A plastic ball knob, 32 mm across and cut flat 14.5 mm from its centre, is moulded round this threaded piece, which joins it to a steel handle rod. Measured inward from that flat, the rod's 10 mm shoulder seats at zero, a 6.2 mm undercut follows to 2.5 mm, and an M8 thread runs to 13 mm. The user pulls with up to 40 N and may push sideways with 70 N at the ball's tip, 30.5 mm from the flat. The piece must not turn or pull out, and resin under moulding pressure must not reach the thread. The knob is washed with water and cleaning agents; 5,000 pieces a year.

Free-cutting brass suits a small piece that is drilled, tapped, knurled and parted from bar in one setting.

It is 12 mm across and 21 mm long, inside the 30.5 mm ball. A waist 10.5 mm across and 3 mm wide, halfway along, locks it against pulling out. The 12 mm lands on each side are drawn plain but knurled, to stop it turning.

The hole is blind: the core ends at 18 mm and leaves 3 mm of brass against the resin. The M8 thread runs to 15.5 mm, so the rod's tip at 13 mm can't bottom before its shoulder seats. At the mouth, an 8.6 mm relief 3 mm deep fits over a pin in the mould, which holds the insert and plugs it. The relief also leaves a ring from 8.6 to 10 mm for the shoulder, so brass rather than plastic takes the tightening force.

The part in FreeCAD (millimetres):

```python
"""Knob insert."""

import FreeCAD as App
import Part
from FreeCAD import Vector

THREAD_D = 8
INSERT_D, INSERT_L, INSERT_THREAD, INSERT_CORE, INSERT_HOLE_L = 12, 21, 15.5, 6.8, 18
WAIST_D, WAIST_W, RELIEF_D, RELIEF_L = 10.5, 3, 8.6, 3


def insert_blank():
    waist_bottom = (INSERT_L - WAIST_W) / 2
    waist_top = (INSERT_L + WAIST_W) / 2
    profile = Part.makePolygon([
        Vector(0, 0, 0),
        Vector(INSERT_D / 2, 0, 0),
        Vector(INSERT_D / 2, 0, waist_bottom),  # waist and knurl key it in the resin; the knurl is left plain
        Vector(WAIST_D / 2, 0, waist_bottom),
        Vector(WAIST_D / 2, 0, waist_top),
        Vector(INSERT_D / 2, 0, waist_top),
        Vector(INSERT_D / 2, 0, INSERT_L),
        Vector(0, 0, INSERT_L),
        Vector(0, 0, 0),
    ])
    return Part.Face(profile).revolve(Vector(0, 0, 0), Vector(0, 0, 1), 360)


blank = insert_blank()
result = blank.cut(Part.makeCylinder(INSERT_CORE / 2, INSERT_HOLE_L))
result = result.cut(Part.makeCylinder(THREAD_D / 2, INSERT_THREAD))
result = result.cut(Part.makeCylinder(RELIEF_D / 2, RELIEF_L))  # seats on the mould's pin and keeps resin from the thread

Part.show(result)
```
